When a breaker pole opens, the arc starts on a tungsten-copper tip and must climb into a stack of steel plates above. This part carries the tip and leads the arc upward.

- Datum: an M8 thread in the flat top of the contact head. The screw's head is 13 mm across, and a key reaches it from above. Under the head lies a conical spring washer, 18 mm across and 2 mm high.
- The tip is 22 × 22 mm. Its back is 60 mm ahead of the datum and its middle 26 mm above.
- The head's top ends 54 mm ahead. A conductor 10 mm behind the datum stands 1.4 mm proud of it.
- Plates from 34 mm ahead onward have notches 34 mm wide, up to 54 mm above the datum and narrowing from there. Short plates, 8 to 28 mm ahead, begin 84 mm above.
- A baffle stands over the screw from 29 mm up.
- The moving contact presses the tip back with an estimated 200 N. Fault current passes briefly.
- 1,200 a year.

The arc needs an unbroken path from the tip to the plates. From the tip's upper edge the horn slopes up and back, then rises to 75 mm above the head, 9 mm short of the short plates. It narrows toward its end.

It is 22.2 mm wide, just enough to back the 22 mm tip. That leaves 5.9 mm on each side in the plates' notches, so the horn does not bridge them.

The foot is 11 mm thick and lies flat on the head, which carries the current across. It ends 9.5 mm behind the screw, clear of the proud conductor. The 200 N push at 26 mm height pulls on the screw with only 200 × 26/9.5 = 550 N. The horn's end stops 8.6 mm ahead of the screw's axis, so the 13 mm head passes down with 2.1 mm to spare. The 18 mm washer does not pass: its radius is 0.4 mm too large. It is slid onto the foot from the side, below the horn's end, before the screw goes in.

Copper conducts the fault current and takes the brazed tip. The shape is one profile, milled from flat bar and drilled once.

The model, in CadQuery:

```python
"""Arc horn."""

import cadquery as cq

CLEAR = {2.5: 2.7, 3: 3.4, 4: 4.5, 5: 5.5, 6: 6.6, 8: 9, 10: 11, 12: 13}
UPPER_NOSE = -20
ARCING_HALF = 11.1
HEAD_TOP = 502
HORN_SEAT, HORN_SCREW_Y, HORN_FOOT = (-90, 528), -30, 11

(y, z), foot, back = HORN_SEAT, HEAD_TOP + HORN_FOOT, UPPER_NOSE - 0.5

# a point's third value is the radius of that corner
points = [(back, HEAD_TOP), (back, foot), (-66, foot, 7), (-66, 534, 7), (-52, 548, 7), (-38, 574, 2), (-44, 578, 2), (-60, 554, 10),
          (y, z + 12), (y, z - 12), (y + 12, HEAD_TOP)]

horn = (
    cq.Workplane("YZ", origin=(0, -HORN_SCREW_Y, -HEAD_TOP))
    .polyline([point[:2] for point in points])
    .close()
    .extrude(ARCING_HALF, both=True)
)
for point in points:
    if len(point) == 3:
        corner = (0, point[0] - HORN_SCREW_Y, point[1] - HEAD_TOP)
        horn = horn.edges("|X").edges(cq.selectors.NearestToPointSelector(corner)).fillet(point[2])

horn = horn.cut(cq.Workplane("XY").circle(CLEAR[8] / 2).extrude(HORN_FOOT))

result = horn
```
